- Guides cables through the hollow motor of a robot wrist joint and turns the output encoder at the far side.
- Datum: the tube's end in the output flange, which has a 12.04 seat, 7 deep.
- Motor shaft: bore 13, from 13.5 to 98, at up to 4800 rpm while the tube turns at 40.
- Thin ball bearing, bore 12, from 99.8 to 103.8, bonded on; it centres the far end.
- Encoder hub: bore 11.98, from 105.6 to 113.3, held by a set screw.
- Inside: two power cores and a bus cable, each 2 mm, which twist as the joint turns.
- Slit PVC cable bush, 9.6 outside and 8.9 inside, bonded to the flange: reaches 4.5 into the tube from the datum.
- No load beyond the encoder's drag.
- 600 a year.

The tube has to fit between a fast shaft and a bundle of cables, so its wall must be thin and straight. Drawn 304 tube, 12 × 1 mm, gives that as bought. It leaves 0.5 mm all round to the shaft's 13 bore and 10 mm inside for the cables, or 8.9 mm within the bush.

The piece is 113.3 mm long, faced and chamfered inside and out, so no edge cuts a cable that twists against it.

The last 14 mm is ground to 11.95. There the bearing slides on with about 0.05 of room for adhesive, and the encoder hub with 0.03. Both sit on the same ground land, so the encoder runs true to the bearing. The first 7 mm must be ground too, to 12.00: drawn tube comes within about ±0.1, and the flange's 12.04 seat would not take one at 12.1. One at 11.9 would leave nothing to grind for the 11.95 land, so the tube is ordered at 12.0 to 12.2. Between its ground ends it stays as drawn, and at 12.2 it still clears the shaft by 0.4 mm.

CAD program (FreeCAD, mm):

```python
"""Small cable tube. z runs from the flange toward the encoder; the datum, the tube's end in the flange, is at z = -59."""

import FreeCAD as App
import Part
from FreeCAD import Vector

GAP = 2
CARRIER_T = 2.2
ENCODER_HUB = 3.7
BOARD_T = 1.6

face = -50
socket_depth = 9
rear = 15
bearing = (17, 26, 5, 19.9)
tube = 12
plate = 3
pillar = 18
sensor = (30, 6)

mouth = face - GAP
tip = mouth - socket_depth + 0.5
can_end = rear + bearing[2] + 2
brake_z = can_end + plate
board_z = brake_z + pillar
tube_z = (tip + 1.5, board_z + BOARD_T + sensor[1] + ENCODER_HUB)
land = tube - 0.05


def edged(corners):
    """An outline's corners; one with a third number is chamfered by so much."""
    points = []
    for k, corner in enumerate(corners):
        here = Vector(corner[0], 0, corner[1])
        if len(corner) == 2:
            points.append(here)
            continue
        for other in (corners[k - 1], corners[(k + 1) % len(corners)]):
            along = Vector(other[0], 0, other[1]) - here
            along.normalize()
            points.append(here + along * corner[2])
    return points


def turn(profile):
    """Revolves (radius, position) corners about z."""
    points = edged(profile)
    outline = Part.Face(Part.makePolygon(points + points[:1]))
    return outline.revolve(Vector(0, 0, 0), Vector(0, 0, 1), 360)


def cable_tube_profile():
    """Its far end is ground for the bearing that centres it and for the encoder's hub."""
    (low, top), r, start = tube_z, tube / 2, board_z - CARRIER_T - 0.5
    step = [(r, start), (land / 2, start)]
    return [(r - 1, low, 0.4), (r, low, 0.3), *step, (land / 2, top, 0.3), (r - 1, top, 0.4)]


result = turn(cable_tube_profile())
Part.show(result)
```
